- Holds the hook of a tension spring on a sliding yoke in an exoskeleton joint.
- Yoke: a 6 mm aluminium plate with a reamed 4 mm through hole. Its far side moves past a fixed plate, 10 mm away.
- Hook: 2.5 mm round wire, 13 mm inside, lying flat near the plate.
- Pull: 84 to 196 N, across the post, changing with every step.
- The hook must go on by hand, and stay on under light tension during assembly.
- A guard passes 11 mm from the plate on the hook's side.
- Quantity: 16 a year.

The hook should pull as near the plate as it can, because the post bends at the plate's face. A neck 3 mm long gives the 2.5 mm wire just enough room and keeps the pull 1.5 mm out. At 196 N that is 294 N mm on a 3.97 mm shank, about 48 MPa.

The neck is 5 mm thick, so its step also seats on the plate. A head of 8 × 1.5 mm stands 1.5 mm over the neck and keeps a lightly pulled hook on, yet still passes through its 13 mm eye. The post stands 4.5 mm out, well short of the guard.

The shank is 5.5 mm long, half a millimetre under flush, and is bonded into the reamed hole. The pull is sideways, so the bond only has to stop it from working out. It is a plain turned part in 303, which cuts cleanly and doesn't rust.

The model, in build123d:

```python
"""Spring post. Bonded into the yoke; a cam spring's hook lies round its neck."""

from build123d import *

LEAD_IN, EDGE = 0.5, 0.3  # chamfer of seats and shaft ends, and of other edges
SLIP = 0.03
ANCHOR_GROOVE = (6.5, 3)  # diameter, width
YOKE_T = 6
POST_SHANK, POST_NECK, POST_HEAD, POST_HEAD_T = 4, 5, 8, 1.5


def stepped(steps, bore=0, edge=LEAD_IN):
    """Half section of a shaft along z from steps (diameter, from, to), with chamfered ends."""
    rim = [(d / 2, z) for d, *ends in steps for z in ends]
    (r0, z0), (r1, z1) = rim[0], rim[-1]
    return [(bore / 2, z0), (r0 - edge, z0), (r0, z0 + edge), *rim[1:-1], (r1, z1 - edge), (r1 - edge, z1), (bore / 2, z1)]


def turned(section):
    """The solid of revolution about z of a half section (r, z)."""
    with BuildPart(mode=Mode.PRIVATE) as solid:
        with BuildSketch(Plane.XZ):
            Polygon(*section, align=None)
        revolve(axis=Axis.Z)
    return solid.part


SPRING_POST_STEPS = [(POST_HEAD, -ANCHOR_GROOVE[1] - POST_HEAD_T, -ANCHOR_GROOVE[1]), (POST_NECK, -ANCHOR_GROOVE[1], 0), (POST_SHANK - SLIP, 0, YOKE_T - 0.5)]

with BuildPart() as post:
    add(turned(stepped(SPRING_POST_STEPS, edge=EDGE)))

result = post.part
```
